The block that moves up and down on a desktop mill. It sits on a guide block, carries the tool plate in front and holds the drive nut.

Origin: the middle of the guide block's front face; x forward. The guide block is 50 wide and 51 high, with four M4 threads, 5 deep, 29 apart across and 15 in height. Its ends are the axis's stops, so nothing may stand beyond them. The M8 screw runs vertically at x = 16. Its nut is 24 long and 12 in diameter, 13.4 over the spring ring near its upper end, with a flange 27 x 14 and 7 thick and two M3 threads 21 apart; it must be centred on the screw at assembly. The tool plate is 75 wide and needs four M4 threads, 52 apart across and 21 in height.

Loads: a 0.7 kg tool, 20 N of cutting, 330 N along the screw at a stall. Chips and dust. 50 a year.

Threads, a deep bore and a close fit from several sides call for a solid block. At 50 a year I mill it from aluminium 6061-T6.

Its height is 34 mm. The nut goes in from below and its 7 mm flange hangs underneath, 17 + 7 = 24 mm from the middle. The guide block reaches 25.5 mm, so no travel is lost. The body is 30 mm deep and covers the 27 mm flange.

The nut's bore is 15.5 mm and its screw holes are 3.7 mm, which leaves room to centre it. The two screws lie one behind the other. Side by side, their holes would reach 12.35 mm from the middle and break into the M4 holes, which begin at 12.25 mm.

Two wings at the rear embrace the guide block with 0.2 mm a side. Left loose, the slide could lean 0.4 mm in its 34 mm, or 0.7°, so one wing is pressed flat against the guide block while the M4 screws are tightened; that sets the slide straight. The M4 heads are sunk 4.4 mm, so the tool plate lies flat. Its threads are 12 mm deep.

CAD program (build123d, mm):

```python
"""Slide block. x = 0 lies on the guide block; the drive nut goes in from below, and its two screws from above."""

from build123d import *

T = 6                       # the steel plate let into the carriage's front, behind the guide block's rail; measure the plate before milling, for it shifts the nut's bore
M4_HOLE = 4.5
ROD_HOLE = 9
BLOCK_H = 16
WIDE_BLOCK_H = 17
WIDE_BLOCK_HOLES = (15, 29)  # along, across
NUT_L = 24
NUT_FLANGE = 7
NUT_PITCH = 21
CARRIAGE_FRONT = BLOCK_H + T
Z_SCREW_X = 55
SLIDE_W, SLIDE_H, SLIDE_D, SLIDE_WING, SLIDE_CHANNEL = 75, 34, 30, 10, 50.4
SLIDE_BACK = CARRIAGE_FRONT + WIDE_BLOCK_H
SLIDE_NUT_X = Z_SCREW_X - SLIDE_BACK
SLIDE_BORE, SLIDE_NUT_HOLE = (15.5, NUT_L - NUT_FLANGE + 1), 3.7  # takes the nut, with room to centre it
M4_SINK, SLIDE_TAP, SLIDE_DRILL = (8, 4.4), 12, 16
TOOL_HOLES = (52, 21)


def grid(pitch_u, pitch_v, u=0, v=0):
    """The four corners of a hole pattern."""
    return [(u + a * pitch_u / 2, v + b * pitch_v / 2) for a in (-1, 1) for b in (-1, 1)]


front = Plane.YZ.offset(SLIDE_D)
with BuildPart() as block:
    with BuildSketch(Plane.XY.offset(-SLIDE_H / 2)):
        with Locations(((SLIDE_D - SLIDE_WING) / 2, 0)):
            Rectangle(SLIDE_D + SLIDE_WING, SLIDE_W)
        Rectangle(SLIDE_WING, SLIDE_CHANNEL, align=(Align.MAX, Align.CENTER), mode=Mode.SUBTRACT)
    extrude(amount=SLIDE_H)
    with Locations(Plane((SLIDE_NUT_X, 0, -SLIDE_H / 2), (1, 0, 0), (0, 0, -1))):
        CounterBoreHole(ROD_HOLE / 2, SLIDE_BORE[0] / 2, SLIDE_BORE[1])
        with GridLocations(NUT_PITCH, 0, 2, 1):
            Hole(SLIDE_NUT_HOLE / 2)
    with Locations(front), Locations(grid(*WIDE_BLOCK_HOLES[::-1])):
        CounterBoreHole(M4_HOLE / 2, M4_SINK[0] / 2, M4_SINK[1])
    with Locations(front), Locations(grid(*TOOL_HOLES)):  # M4
        Hole(2, SLIDE_TAP)
        Hole(3.3 / 2, SLIDE_DRILL)

result = block.part
```
